Rear half of a small walking robot's trunk frame, which closes over four servos. Datum in mm: x from the middle, y up from the hip axes, z rearward from the joint with the front half.
- Hip servos: x ±18.5, 12 wide, y −6 to 17, back at z 12. A 7.8 pivot at y 0 runs out to its head, 11 across from z 15.2, which is pressed into a fork at z 15.6. Stall torque 0.33 N m.
- Shoulder servos, lying across: axis y 41.5, z 0; x 9.8 to 32.8, y 24.5 to 47.5, 12 deep; a gear cover within 9.3 of the axis goes on to x 33.8. Split bearings round them: flange 24.4 across at x 32.9 to 34.2, with a flat at z 11.4 that bears a gate stub up to 0.6 high, then a 21.6 sleeve.
- Sockets stand 1 out of the servos' flanks: at y 9.7 to 16.3, z 0.3 to 6.2 on the hip servos, and at x 15.6 to 21.5, y 25.2 to 31.8 on the shoulder servos. Plugs in them stand out 1.5; the hip servos' outer sockets stay empty.
- Battery with pads: 17 wide up to z 10.4 and 15 wide behind that, y −6 to 50, back at z 13.4.
- Front half: spigots 3.6 across, 0.9 high, at x ±18.5, y 20.8 and 50.4.
- Circuit board at z 17.2, holes at (±19, 43) and (±12, 52).
- A clamp with its seat at (0, 0, 19.5) holds two flat leads on the back at x ±4.5.
- 20,000 a year.

So many things locate on this plate that one ABS injection moulding is the cheapest way to hold them in place. Walls are 1.6 mm, and everything draws along z.

The back wall has 8 mm bores for the hip pivots. Its face lies at z 15, which leaves 0.6 mm to the forks and 0.2 mm to the pivots' heads. Small crush ribs squeeze each hip case by 0.04 mm a side, so that it can't rock. They stand 12 mm apart along the case, so a stall loads them with 330 / 12 = 27.5 N.

Walls on both sides of the battery, 1.3 mm thick at the root and 1.0 mm at the edge, separate it from the shoulder servos, with 0.8 mm radii at their roots. Half tubes on the flanks take the shoulder bearings.

Four close spigot seats would fight each other. One is close, the one diagonally across is a slot, and the other two have 0.4 mm of play. Posts carry the board, and a boss between two guides takes the lead clamp. The notches for the shoulder servos lean 3°, so that the mould halves can shut on each other.

The part in CadQuery (millimetres):

```python
"""Clamp plate."""

import math
import cadquery as cq

HIP_X = 18.5  # hip roll axis from the middle
SHOULDER_Z = 41.5
WALL, RIB = 1.6, 1.25
DRAFT = 0.6
PLAY = 0.1  # between pieces that are fixed to each other
LEAD_IN = 0.3
SHUT_OFF = 3  # the lean of a notch's edges, along which cavity and core shut on each other
GATE_ROOM = 0.6  # for the stub of a gate on a rim that fits into another piece
ROOT = WALL / 2  # radius of the inside corner between two walls
CRUSH, BEAD = 0.04, 1  # how far a crush rib is squeezed, and its width
SERVO_W, SERVO_H = 12, 24
SERVO_NOSE, SERVO_TAIL = 6, 17
SOCKET_Y = -13
SOCKET_Z = -3.5
PLUG_L = 5.4
PLUG_END = PLUG_L / 2 - SOCKET_Z  # from a servo's middle toward its bottom, where the leads leave their plugs
SEAT = SERVO_H / 2 + PLAY  # the faces that hold the servo along its axis
FLANK = SERVO_W / 2 + PLAY / 2
NIP = SERVO_W / 2 - CRUSH  # ribs that clamp the servo, so that its case can't rock
HOUSING = 15  # from the joint to the back face
BORE = 8
PILOT, CLEARANCE, COUNTERBORE = 1.3, 1.9, 3.6
BOSS, WELL, SPIGOT, WELL_FLOOR = 3.6, 5.6, 0.9, 2.2
EASED = 0.4  # the play of a spigot that doesn't locate
BESIDE = FLANK + WELL / 2 + PLAY / 2  # a screw next to a servo, from its axis
COLLAR, COLLAR_END = 21.6, 38.2
COLLAR_FLANGE = 24.4
COLLAR_FLAT = 11.4
COLLAR_GATE = 3  # the width of the pocket in the frame that takes the stub of the gate on that flat
COLLAR_START, COLLAR_STEP, COLLAR_THRUST = 32.9, 34.2, 35.6
FRAME_X, FRAME_LOW, FRAME_TOP = 26.4, -7.9, 55.5
PITCH_SERVO_X = 21.8
FRAME_SCREWS = [(HIP_X * side, y) for y in (20.8, SHOULDER_Z + BESIDE) for side in (-1, 1)]
NOSE, NOSE_RING, NOSE_STEP = 24.8, 27.6, 31.3  # the tube that carries a shoulder's collar
BAY = 8.5
BAY_TOP = 50
STANDOFF = 17.2
BOARD_SCREWS = [(x * side, y) for x, y in ((19, 43), (12, 52)) for side in (-1, 1)]
CLAMP_HALF = 6.7
CLAMP_LAND = 4
CLAMP_BOSS = 4
CLAMP_SEAT = 19.5


def block(boxes, root, tip, draft=DRAFT):
    """Pads or windows: rectangles (x0, x1, y0, y1) at height root, drawn in by the draft up to tip."""
    blocks = cq.Workplane("XY", origin=(0, 0, root))
    for x0, x1, y0, y1 in boxes:
        blocks = blocks.moveTo((x0 + x1) / 2, (y0 + y1) / 2).rect(abs(x1 - x0), abs(y1 - y0))
    return blocks.extrude(tip - root, taper=draft)


def walls(room, boxes, root, tip):
    """Walls and ribs left standing in a room: rectangles at height root, drawn in by the draft down to tip."""
    drawn_in = 2 * (root - tip) * math.tan(math.radians(DRAFT))
    for x0, x1, y0, y1 in boxes:
        width, height = abs(x1 - x0), abs(y1 - y0)
        room = room.cut(
            cq.Workplane("XY", origin=((x0 + x1) / 2, (y0 + y1) / 2, root))
            .rect(width, height)
            .workplane(offset=tip - root)
            .rect(width - drawn_in, height - drawn_in)
            .loft()
        )
    return room


def both_sides(*boxes):
    return [(side * x0, side * x1, y0, y1) for x0, x1, y0, y1 in boxes for side in (-1, 1)]


def shut_off(height):
    """How far the edge of a notch leans over this height."""
    return height * math.tan(math.radians(SHUT_OFF))


def notches(boxes, top):
    """Rectangles at height top, on both sides of the middle, which widen toward the parting."""
    wider = shut_off(top)
    return block(both_sides(*[(x0 - wider, x1 + wider, y0 - wider, y1 + wider) for x0, x1, y0, y1 in boxes]), 0, top, SHUT_OFF)


def post(spots, d, start, end, draft=DRAFT):
    """Round posts or holes, d across at height start, which open by the draft toward end."""
    length = abs(end - start)
    direction = cq.Vector(0, 0, math.copysign(1, end - start))
    if draft:
        solid = cq.Solid.makeCone(d / 2, d / 2 + length * math.tan(math.radians(draft)), length, dir=direction)
    else:
        solid = cq.Solid.makeCylinder(d / 2, length, dir=direction)
    return (
        cq.Workplane("XY", origin=(0, 0, start))
        .pushPoints(spots)
        .eachpoint(lambda location: solid.moved(location), combine=True)
    )


def hole(part, spots, d, mouth, end):
    """Plain holes with a lead-in at their mouth."""
    part = part.cut(post(spots, d, mouth, end, 0))
    return part.cut(post(spots, d, mouth + math.copysign(LEAD_IN, end - mouth), mouth, 30))


def pilots(part, spots, mouth, end, d=PILOT):
    """Cored holes for thread-forming screws, d across half way down, with a lead-in."""
    part = part.cut(post(spots, d - abs(end - mouth) * math.tan(math.radians(DRAFT)), end, mouth))
    return part.cut(post(spots, d, mouth + math.copysign(LEAD_IN, end - mouth), mouth, 30))


def wells(part, spots, z, top, d=BOSS, clearance=CLEARANCE, counterbore=COUNTERBORE):
    """Where bosses are screwed: a seat for the spigot above z, a floor and a counterbore."""
    part = part.cut(post(spots, d + PLAY, z - 1, z + SPIGOT, 0))
    part = part.cut(post(spots, d + PLAY, z + LEAD_IN, z, 30))
    part = part.cut(post(spots, clearance, z, z + WELL_FLOOR, 0))
    return part.cut(post(spots, counterbore, z + WELL_FLOOR, top))


def ease_seats(part, spots, d, mouth, floor):
    """Of four seats for spigots only the first stays close: the one across from it is a slot that points there, and the other two are wide."""
    first, *beside, across = spots
    angle = math.degrees(math.atan2(across[1] - first[1], across[0] - first[0]))
    slot = (
        cq.Workplane("XY", origin=(across[0], across[1], mouth))
        .slot2D(d + EASED, d + PLAY, angle)
        .extrude(floor - mouth)
    )
    return part.cut(post(beside, d + EASED, mouth, floor, 0)).cut(slot)


def frame_body(inset=0):
    outline = (
        cq.Sketch()
        .rect(2 * (FRAME_X - inset), FRAME_TOP - FRAME_LOW - 2 * inset)
        .vertices()
        .fillet(2.6 - inset)
    )
    return (
        cq.Workplane("XY", origin=(0, (FRAME_LOW + FRAME_TOP) / 2, 0))
        .placeSketch(outline)
        .extrude(HOUSING - inset, taper=DRAFT)
        .faces(">Z")
        .edges()
        .fillet(2.1 - inset)
    )


def shoulder_noses():
    """Half tubes on the frame's flanks, round the shoulders' collars."""
    return (
        cq.Workplane("XY")
        .polyline([(FRAME_X - 1, 0), (COLLAR_END, 0), (COLLAR_END, NOSE_RING / 2), (NOSE_STEP, NOSE_RING / 2),
                   (NOSE_STEP - 1.4, NOSE / 2), (FRAME_X - 1, NOSE / 2)])
        .close()
        .revolve(180, (0, 0, 0), (1, 0, 0))
        .intersect(block([(0, COLLAR_THRUST, -NOSE_RING, NOSE_RING)], 0, NOSE_RING))
        .mirror("YZ", union=True)
        .translate((0, SHOULDER_Z, 0))
    )


def collar_seats():
    """The bore of each nose, with the groove for the collar's flange, whose flat keeps it from turning, and a pocket over its gate."""
    groove = (COLLAR_START - 2 * PLAY, COLLAR_STEP + 1.5 * PLAY)
    bore = (
        cq.Workplane("XY")
        .polyline([(FRAME_X, 0), (COLLAR_END, 0), (COLLAR_END, (COLLAR + PLAY) / 2), (FRAME_X + 0.2, (COLLAR + PLAY) / 2)])
        .close()
        .revolve(360, (0, 0, 0), (1, 0, 0))
    )
    return (
        cq.Workplane("YZ")
        .circle((COLLAR_FLANGE + PLAY) / 2)
        .extrude(COLLAR_END)
        .intersect(block([(*groove, -COLLAR_FLANGE, COLLAR_FLANGE)], 0, COLLAR_FLAT + PLAY / 2))
        .union(block([(*groove, -COLLAR_GATE / 2, COLLAR_GATE / 2)], 0, COLLAR_FLAT + GATE_ROOM))
        .union(bore)
        .mirror("YZ", union=True)
        .translate((0, SHOULDER_Z, 0))
    )


floor, hips, hip_ribs = HOUSING - WALL, [(-HIP_X, 0), (HIP_X, 0)], (-3.5, 8.5)
tail, nose, socket = SHOULDER_Z - SERVO_TAIL - PLAY, SHOULDER_Z + FLANK, SHOULDER_Z + SOCKET_Y

room = frame_body(WALL)
room = walls(room, both_sides((BAY, PITCH_SERVO_X - SERVO_H / 2, tail - 3, nose)), floor, 0)  # the bay's walls
roots = [edge for wire in room.faces(">Z").val().innerWires() for edge in wire.Edges()]
room = room.newObject(roots).fillet(ROOT)
room = room.cut(post(hips, SERVO_W - 2, SEAT, HOUSING, 0))
room = walls(room, both_sides(*[(BAY, HIP_X - FLANK, y - RIB / 2, y + RIB / 2) for y in hip_ribs]), floor, 0)
room = room.cut(post([(x + side * (NIP + BEAD / 2), y) for x, _ in hips for side in (-1, 1) for y in hip_ribs], BEAD, floor, 2, 0))  # crush ribs
room = walls(room, both_sides((HIP_X - RIB / 2, HIP_X + RIB / 2, socket + 4, nose + 1)), floor, NIP)
room = walls(room, both_sides((HIP_X - RIB / 2, HIP_X + RIB / 2, SERVO_TAIL, tail), (HIP_X - RIB / 2, HIP_X + RIB / 2, nose, FRAME_TOP)), floor, 0)
room = room.cut(post(FRAME_SCREWS, WELL, 0, HOUSING))
room = room.cut(post(BOARD_SCREWS, BOSS, floor - 2.8, HOUSING))
room = walls(room, both_sides((4, 4 + RIB, BAY_TOP, FRAME_TOP)), floor, 0)  # they stop the pack

half = frame_body().union(shoulder_noses())
half = half.union(post(BOARD_SCREWS, BOSS + 0.6, STANDOFF, HOUSING - 1))
half = half.union(post([(0, 0)], CLAMP_BOSS, CLAMP_SEAT, HOUSING - 1))  # each leg's lead lies between this boss and a guide
half = half.union(block(both_sides((CLAMP_HALF + PLAY, CLAMP_HALF + PLAY + RIB, -CLAMP_LAND, CLAMP_LAND)), HOUSING - 1, CLAMP_SEAT - 1))
half = half.cut(room).cut(collar_seats())
# The shoulder servos reach out here
half = half.cut(notches([(FRAME_X - 3, COLLAR_START, SHOULDER_Z - SERVO_TAIL - PLAY, SHOULDER_Z + SERVO_NOSE + PLAY)], FLANK))
half = half.cut(notches([(FRAME_X - 3, FRAME_X + 1, -SOCKET_Y - 3.5, -SOCKET_Y + 3.5)], PLUG_END + 0.4))  # the hip servos' spare sockets
half = hole(half, hips, BORE, HOUSING, SEAT)
half = wells(half, FRAME_SCREWS, 0, HOUSING)
half = ease_seats(half, FRAME_SCREWS, BOSS, 0, SPIGOT)
half = pilots(half, BOARD_SCREWS, STANDOFF, STANDOFF - 5.3)
half = pilots(half, [(0, 0)], CLAMP_SEAT, CLAMP_SEAT - 5.1)  # blind, for the pack lies behind it

result = half
```
